Along each side of a floor robot, a thin plastic cover ends 20 mm above the ground, where carts and feet knock it, and a rail has to hold that edge down and stiffen it. In mm from the turning axis and the floor, the cover's flat outer face lies at y = 345; M4 threads behind it sit at x = ±215 and ±260, z = 37, and the strips that carry them end at x = ±203. Between those strips only the edge of the robot's 5 mm base plate backs the cover, from z = 20 to 25, and at the wheel, from x = −80 to 80, nothing does. The rail must not hang below z = 20 or catch passing clothes, and it meets other rails at x = ±278. The maker needs 1000 a year.

Between the inner screws nothing fastens the plastic edge for 430 mm, and at the wheel nothing backs it for 160 mm, so stiffness matters most. A 3 mm strip of 5052 aluminium is about thirty times as stiff as ABS of that thickness, and it can't rust where it gets scuffed.

The rail is a plain laser-cut strip, 554 mm long and 26 mm high, from z = 20 to 46. That leaves 1 mm to the neighbouring rail at each end. It needs no bend, because the cover's face is flat.

Four M4 screws clamp it through the cover. Their heads are sunk in 9 mm, 90° countersinks, so nothing stands out to catch clothes. A sink is 2.25 mm deep and leaves 0.75 mm of straight hole in the 3 mm sheet.

CAD program (build123d, mm):

```python
"""Side rail."""

from build123d import *

BODY_Y = 345
SEAM_X = 277
BUMPER_H, BUMPER_T, BUMPER_Z = 26, 3, 37
BUMPER_SIDE_X = (215, 260)
BASE_Z = 20
CLEAR = {3: 3.4, 4: 4.5, 5: 5.5, 6: 6.6, 8: 9, 10: 11}  # ISO 273
UP = (0, 0, 1)
FORE = (1, 0, 0)
LEFT = (0, 1, 0)
SIDES = (1, -1)


def at(point, axis=UP, x=None):
    """A place whose z is the axis; on a wall its y points up."""
    across = Vector(UP).cross(Vector(axis))
    return Location(Plane(origin=point, x_dir=x or (across if across.length > 1e-6 else FORE), z_dir=axis))


def each(outer, inner):
    return [a * b for a in outer for b in inner]


SIDE_HOLES = [at((s * x, BODY_Y, BUMPER_Z), LEFT) for s in SIDES for x in BUMPER_SIDE_X]

with BuildPart() as rail:
    with Locations((0, BODY_Y, BASE_Z)):
        Box(2 * SEAM_X, BUMPER_T, BUMPER_H, align=(Align.CENTER, Align.MIN, Align.MIN))
    with Locations(*each(SIDE_HOLES, [Pos(0, 0, BUMPER_T)])):
        CounterSinkHole(CLEAR[4] / 2, 4.5, 2 * BUMPER_T, 90)

result = rail.part
```
